- Carries a front corner of a removable sun roof. Datum: the top of the frame's beam.
- Below: a round steel spigot, 20 mm in diameter, welded into the beam and standing 150 mm above it. The weld round its foot stands proud.
- An M8 cross bolt passes sideways through post and spigot at 120 mm.
- Above: a 25 mm square roof rail, its underside at 795 mm, is welded on.
- The left post also takes a 25 mm square strut on its outer face, at 80 mm.
- Wind: 100 N sideways at the top.
- Outdoors, often taken off and put back. 40 a year.

A post that lifts off its spigot wants a hollow section, and a square one gives rail and strut flat faces to weld to. I saw it from 25 x 25 x 2 mm S355 tube. Its inside is 21 mm, so it slides over the 20 mm spigot with half a millimetre on each side.

The post bends most where the spigot ends. There 100 N x 645 mm gives 65 N m, and about 53 MPa on the tube's 1,230 mm³. The bolt's hole, 30 mm lower, is the weaker spot: it cuts the two walls that the wind loads most, and leaves about 850 mm³. The post bears on the spigot's end and, 142 mm lower, with its foot, so the moment at the hole is 65 x 112 / 142 = 51 N m. That makes about 60 MPa, a sixth of the 355 MPa at which the tube yields.

It is 787 mm long, so its foot hangs 8 mm above the beam, clear of the spigot's weld. The cross bolt carries the weight. Its 9 mm hole goes through both walls, 112 mm from the foot, drilled in a jig so that any roof fits any frame.

The part in CadQuery (millimetres):

```python
"""Front post, with its foot at Z = 0, which hangs 8 mm above the beam's top. X points sideways, along the cross bolt."""

import cadquery as cq

DEEP = 100
ROOF_BAR = 25
POST_TUBE = (ROOF_BAR, ROOF_BAR, 2, 3)
CLEAR = {3: 3.4, 4: 4.5, 5: 5.5, 6: 6.6, 8: 9, 10: 11, 12: 13, 20: 20.5}
BEAM_TOP = 1100
ROOF_Z = 1920
SPIGOT_PIN = 220
POST_LIFT = 8
FRONT_POST_LENGTH = ROOF_Z - ROOF_BAR - BEAM_TOP - POST_LIFT


def pinned_post(stock, length, pin):
    width, height, wall, corner = stock
    bore = (
        cq.Workplane("XY")
        .rect(width - 2 * wall, height - 2 * wall)
        .extrude(length)
        .edges("|Z")
        .fillet(corner - wall)
    )
    pin_hole = cq.Workplane("YZ").center(0, pin).circle(CLEAR[8] / 2).extrude(width, both=True)
    return (
        cq.Workplane("XY")
        .rect(width, height)
        .extrude(length)
        .edges("|Z")
        .fillet(corner)
        .cut(bore)
        .cut(pin_hole)
    )


def make_front_post():
    return pinned_post(POST_TUBE, FRONT_POST_LENGTH, SPIGOT_PIN - DEEP - POST_LIFT)


result = make_front_post()
```
